Join a plastic centrifuge rotor to its motor shaft so that it runs true at 2,500 rpm and lifts off for cleaning. Heights count from the point where the shaft's cone, leaning 20 degrees to the axis, ends in a 6 mm seat: the M5 thread starts at 10.5 mm, and the rotor's 3 mm top plate lies from 9.5 to 12.5 mm, with a 14.1 mm centre hole and four countersunk M3 x 8 screws at x ±8, y ±8. A fixed kerb, 22 mm inside and 26 outside, ends at 2.5 mm and must be sheltered from drips; a 15 mm nut clamps from above at 2.5 N m, braking takes 0.3 N m, and 3,000 are made yearly.

Running true depends on the bore, cone and rotor seat sharing one axis. I therefore turn the hub from 6061-T6 bar and cut all three in one chucking.

The cone is 2.5 mm long. At 20 degrees it is far steeper than the friction angle, so the hub does not jam. The nut pulls with about 2,500 N, and at a friction of 0.1 the cone grips with 2.0 N m, well above the 0.3 N m of braking.

A flange 32 mm across and 5 mm thick carries the rotor. It gives the M3 screws 5 mm of thread, which is what remains of their length below the plate. It also roofs the kerb with a 2 mm gap.

The 14 mm neck passes through the rotor and stands 0.5 mm proud. The nut therefore clamps metal, and the plastic cannot creep under it.

The model, in FreeCAD:

```python
"""Hub. Its lower end is at z = 0, 2.5 mm below the brief's datum; ROTOR_TOP, HUB_Z and HUB_TOP are heights over the bench."""

from math import radians, tan

import FreeCAD as App
import Part
from FreeCAD import Vector

ROTOR_TOP = 100
ROTOR_T = 3
HUB_Z, HUB_D, HUB_BORE, FLANGE_D, FLANGE_T = 85, 14, 6, 32, 5
CONE, CONE_L, HUB_TOP = 20, 2.5, ROTOR_TOP + 0.5  # the nut draws the hub onto a self-releasing cone; running, anticlockwise, tightens it
HUB_SCREWS = [(x, y) for x in (-8, 8) for y in (-8, 8)]

top, seat, r = HUB_TOP - HUB_Z, ROTOR_TOP - ROTOR_T - HUB_Z, HUB_D / 2

hub = Part.makeCylinder(r, top)
hub = hub.fuse(Part.makeCylinder(FLANGE_D / 2, FLANGE_T, Vector(0, 0, seat - FLANGE_T)))
hub = hub.removeSplitter()

hub = hub.cut(Part.makeCone(HUB_BORE / 2 + CONE_L * tan(radians(CONE)), HUB_BORE / 2, CONE_L))
hub = hub.cut(Part.makeCylinder(HUB_BORE / 2, top - CONE_L, Vector(0, 0, CONE_L)))

for x, y in HUB_SCREWS:
    hub = hub.cut(Part.makeCylinder(1.5, top, Vector(x, y, 0)))

result = hub.removeSplitter()
Part.show(result)
```
